An adjustable knuckle holds a dental instrument by friction: a stainless tongue swings in a slotted stainless fork. We need the friction piece that goes on each side of the tongue, 120 a year.

Everything is measured from the pivot, a Ø6 steel pin. The tongue is 4.6 mm thick, with a round end of 8.5 mm radius, and swings 60° each way. The slot is 7.8 mm wide and its flat floor lies 8.8 mm from the pivot's axis. Ø14 disc springs press on one piece with 700 N, through an Ø14.25 opening in the fork's cheek. The knuckle must hold 1.65 Nm, evenly and without seizing, and the slipping has to happen at the tongue only. It is moved by hand a few times a day and wiped with disinfectant.

Stainless on stainless seizes under load, so the piece between them is phosphor bronze. With a friction coefficient of 0.2, two faces give 2 x 0.2 x 700 x 5.9 mm = 1.65 Nm. The pressure is about 4 MPa, which is low for bronze.

It must not turn with the tongue. One half is round, Ø16; the other is squared off to a straight edge 8.75 mm from the pivot. That edge lies 0.05 mm from the slot's floor and stops it turning. Half the torque, 0.83 Nm at 8 mm, puts about 100 N on a corner. No pin or tab is needed.

The thickness is 1.5 mm. Two of them and the tongue make 7.6 mm, which leaves 0.2 mm in the slot, so the springs press on the tongue and not on the fork. Ø16 also bridges the spring opening by almost 1 mm all round.

The bore is Ø6.1. Laser cutting gives the whole outline, and tumbling removes the burr that would scratch the tongue.

The part in build123d (millimetres):

```python
"""Friction washer. Its straight edge lies on the slot's floor."""

from build123d import *

SLOT_FLOOR = 8.8
PIVOT_D = 6
FRICTION_D = 16
FRICTION_THICK = 1.5
CUT = Mode.SUBTRACT
Z = Vector(0, 0, 1)
STANDING = (Align.CENTER, Align.CENTER, Align.MIN)


def about(middle, size):
    return (middle - size / 2, middle + size / 2)


def facing(spot, way):
    return Plane(origin=tuple(Vector(spot)), z_dir=tuple(Vector(way))).location


def block(xs, ys, zs, mode=Mode.ADD):
    with Locations((sum(xs) / 2, sum(ys) / 2, sum(zs) / 2)):
        Box(abs(xs[1] - xs[0]), abs(ys[1] - ys[0]), abs(zs[1] - zs[0]), mode=mode)


def posts(spots, way, d, length, mode=Mode.ADD):
    with Locations(*[facing(s, way) for s in spots]):
        Cylinder(d / 2, length, align=STANDING, mode=mode)


def disc(d, z0, z1, mode=Mode.ADD):
    posts([(0, 0, z0)], Z, d, z1 - z0, mode)


with BuildPart() as part:
    disc(FRICTION_D, 0, FRICTION_THICK)
    block(about(0, FRICTION_D), (0, SLOT_FLOOR - 0.05), (0, FRICTION_THICK))
    disc(PIVOT_D + 0.1, 0, FRICTION_THICK, CUT)

result = part.part
```
